Coolant must not enter a servo motor under its power connector, to IP65. The connector's flange is 41.3 mm square and has a round back, 31.7 mm across, on its centre. Four M3 screws on a 31.75 mm square about that centre pull it onto a flat machined seat 42.5 mm wide. The opening in that seat is a 35 mm square with 12.5 mm corner radii. The joint runs at up to about 90 °C, is seldom opened, and is needed 30,000 times a year.

The sealing land is narrow: about 3.2 mm at the middle of each side, between the 35 mm opening and the flange's edge, and only about 1 mm between the opening and each screw hole. A flat gasket covers it fully, while an O-ring groove would leave hardly any wall there.

I take 1 mm nitrile sheet, which stands oil and coolant. Squeezed to 0.8 mm it is compressed by a fifth, enough to follow two machined faces without bulging much.

The outline equals the flange, with 4 mm corner radii. The 32 mm centre hole clears the connector's back by 0.15 mm all round, so the gasket places itself. Holes of 3.2 mm let the screws through and leave 3.2 mm of rubber to the edge.

All edges are plain cuts through the sheet, so a steel-rule die makes the piece in one stroke.

The model, in CadQuery:

```python
"""Power gasket."""

import cadquery as cq

PEDESTAL_R = 4
POWER_FLANGE = 41.3
POWER_HOLES = 31.75
POWER_BACK = 31.7
GASKET_T = 1
CLEARANCE = {2: 2.4, 2.5: 2.9, 3: 3.4, 4: 4.5, 5: 5.5}  # ISO 273, medium

result = (
    cq.Workplane("XY")
    .rect(POWER_FLANGE, POWER_FLANGE)
    .extrude(GASKET_T)
    .edges("|Z")
    .fillet(PEDESTAL_R)
    .faces(">Z")
    .workplane()
    .hole(POWER_BACK + 0.3)
    .faces(">Z")
    .workplane()
    .rect(POWER_HOLES, POWER_HOLES, forConstruction=True)
    .vertices()
    .hole(CLEARANCE[3] - 0.2)
)
```
